A pouch cell lies in the belly of a toy quadcopter and must not rattle or shift in flips and falls. Something soft between the cell and the lid has to take up the play.

- Cell face: 20 x 33 mm, its long edges rounded by 1.5 mm; mass 7.5 g.
- Gap from lid to cell: 1.4 mm with the thickest cell, 6.5 mm. Thinner cells, down to 6.0 mm, must still be held.
- On the lid, from the cell's centre: ribs leave 20.8 mm across, and a screw cup begins 17.3 mm toward the rear.
- It stays on the lid when the cell is taken out for charging.
- No hard or sharp spot may press on the pouch.
- Needed: 200,000 a year.

Self-adhesive foam strip, die cut, is soft enough for a pouch and stays on the lid by itself.

The thickness follows from the gap, which grows from 1.4 mm under the thickest cell to 1.9 mm under a 6.0 mm one. There a 2 mm pad would have a nominal squeeze of only 0.1 mm and would not surely hold the cell: foam of this thickness varies by about 0.2 mm, and a 1.8 mm pad would leave the cell 0.1 mm loose. The pad is therefore 3 mm thick, in soft open-cell polyurethane foam. It is squeezed by 1.1 mm under a 6.0 mm cell and by 1.6 mm, or 53 %, under the thickest, which such foam bears.

In plan it measures 14 x 22 mm. That keeps it on the flat of the cell, which is 17 mm wide between the rounded edges, and spreads the pressure over about 3 cm². It stays clear of the lid's ribs and the screw cup, so it can be stuck down by eye. The corners have a 1 mm radius, which makes them less likely to peel.

The model, in CadQuery:

```python
"""Cell pad. Presses the cell against the roof of its bay."""

import cadquery as cq

PAD_SIZE, PAD_T, PAD_R = (14, 22), 3, 1  # soft open-cell foam, squeezed to 1.4 under the thickest cell and 1.9 under the thinnest

pad = (
    cq.Workplane("XY")
    .box(*PAD_SIZE, PAD_T, centered=(True, True, False))
    .edges("|Z")
    .fillet(PAD_R)
)

result = pad
```
